The rotor of a flooded underwater motor turns on this piece at up to 6,000 rpm. Heights run from the motor's rear face. Two water-lubricated plastic bushes, bore 5.02 to 5.07 mm, sit at −3 to 2 mm and 24 to 29 mm. The rotor's aluminium bell has a 5 mm bore from 29.5 to 36.5 mm; above it is a recess 10 mm across that ends at 38.5 mm.

A collar between −10.2 and −3.2 mm is held by an M3 set screw at −6.7 mm. Thrust astern, 59 N, pulls the bell upward and must reach the collar; thrust ahead and drive torque bypass this piece. For service it has to slide out upward through both bushes. The water may be salt, and the yearly need is 1,000.

Salt water and plastic bushes ask for a smooth, corrosion-resistant journal, so I choose 316 stainless, turned and then ground. The journal is 4.97 mm, which leaves 0.05 to 0.1 mm in the bushes for a film of water.

The upper part is 5.02 mm and presses into the bell. The 59 N does not rely on that press: a 7.5 mm head, 1.5 mm high, lies on top of the bell and takes it at 59 / 19.5 = 3.0 MPa, allowing for a 0.3 mm edge break in the bell's bore. The head ends 0.5 mm below the top of the recess.

The set screw stands in a groove 4.3 mm in diameter, so any burr it raises stays below the journal and can't score the bushes. The groove's flanks slope over 0.6 mm, which lets it slide through the bushes without catching. The lower end, at −11 mm, has a centre for support during machining and a 0.5 mm lead-in.

The part in CadQuery (millimetres):

```python
"""Shaft. Pressed into the bell up to its head; the collar's set screw stands in the groove."""

import cadquery as cq
from math import radians, tan

LEAD_IN = 0.5
BELL_TOP = 34.5
SPIGOT_H = 2
TUBE_TOP = 28
BUSH_BORE = 5
BUSH_T = 1
SHIM_T = 0.5
END_PLAY = 0.2
CEILING = TUBE_TOP + BUSH_T + SHIM_T
PILOT_H = 2
SHAFT_D, SHAFT_PRESS, SHAFT_SLIP, SHAFT_END = BUSH_BORE, 0.02, 0.03, -11
SHAFT_HEAD_D, SHAFT_HEAD_H, CENTRE_DEPTH = 7.5, 1.5, 1.6
GROOVE_W, GROOVE_D, GROOVE_RAMP = 2.8, 4.3, 0.6  # its flanks slope, so that it slides through the bushes
COLLAR_L = 7
COLLAR_AT = -SPIGOT_H - BUSH_T - END_PLAY - COLLAR_L
GROOVE_AT = COLLAR_AT + COLLAR_L / 2

journal, seat, head = (SHAFT_D - SHAFT_SLIP) / 2, (SHAFT_D + SHAFT_PRESS) / 2, BELL_TOP + PILOT_H
low, high = GROOVE_AT - GROOVE_W / 2, GROOVE_AT + GROOVE_W / 2
shaft = (
    cq.Workplane("XZ")
    .polyline([
        (0, SHAFT_END + CENTRE_DEPTH),
        (CENTRE_DEPTH * tan(radians(30)), SHAFT_END),
        (journal - LEAD_IN, SHAFT_END),
        (journal, SHAFT_END + LEAD_IN),
        (journal, low - GROOVE_RAMP),
        (GROOVE_D / 2, low),
        (GROOVE_D / 2, high),
        (journal, high + GROOVE_RAMP),
        (journal, CEILING - SHIM_T),
        (seat, CEILING),
        (seat, head),
        (SHAFT_HEAD_D / 2, head),
        (SHAFT_HEAD_D / 2, head + SHAFT_HEAD_H),
        (0, head + SHAFT_HEAD_H),
    ])
    .close()
    .revolve(360, (0, 0, 0), (0, 1, 0))
)

result = shaft
```
